Round the cooling fan at the front of a pipe crawler's X-ray head goes a casing that also helps to brace the nose wheels. Measure from the face of the head's 170 mm end plate. A round aluminium front plate, 166.8 mm across, lies from 100 to 104 and carries the wheels; four posts tie it to the head.

If the nose is blocked, the casing's lower edge is pressed against the head with about 1.2 kN. Inside, an air shroud ends at 24, and up to 180 m³/h must get out sideways below it. Nothing may stand out beyond the head's diameter. It gets wet and scraped; 60 a year.

A plain ring does both jobs. I cut a strip of 1.5 mm 5052 by laser, roll it to 170 mm outside and weld the seam. The 167 mm bore slips over the front plate, and the 104 mm length ends flush with it, so the two can be welded. Spinning or casting would need tooling for the same shape.

Air leaves through 20 windows, 21 x 18 mm, between heights 3 and 21, all below the shroud's end. Together they open 76 cm², so 180 m³/h passes at under 7 m/s.

The bars between the windows carry the push. Each is about 5.4 mm wide, and if five of them share 1.2 kN the stress is 30 MPa, which 5052 stands even when softened by welding. The seam runs through the middle of one bar, so no window cuts it. Paint covers the weld.

The part in CadQuery (millimetres):

```python
"""Cowl. Rolled from a strip, with its seam on -y; the cooling air leaves by the ring of windows."""

import cadquery as cq

SKIN = 1.5
HEAD_D = 170
COWL_POST = 100
COWL_PLATE_T = 4
COWL_L = COWL_POST + COWL_PLATE_T
VENTS, VENT, VENT_AT = 20, (21, 18), 3

cowl = (
    cq.Workplane("XY")
    .circle(HEAD_D / 2)
    .circle(HEAD_D / 2 - SKIN)
    .extrude(COWL_L)
)

vents = (
    cq.Workplane("XY", origin=(0, 0, VENT_AT))
    .polarArray(HEAD_D / 2, 180 / VENTS - 90, 360, VENTS)
    .rect(10, VENT[0])
    .extrude(VENT[1])
)

result = cowl.cut(vents)
```
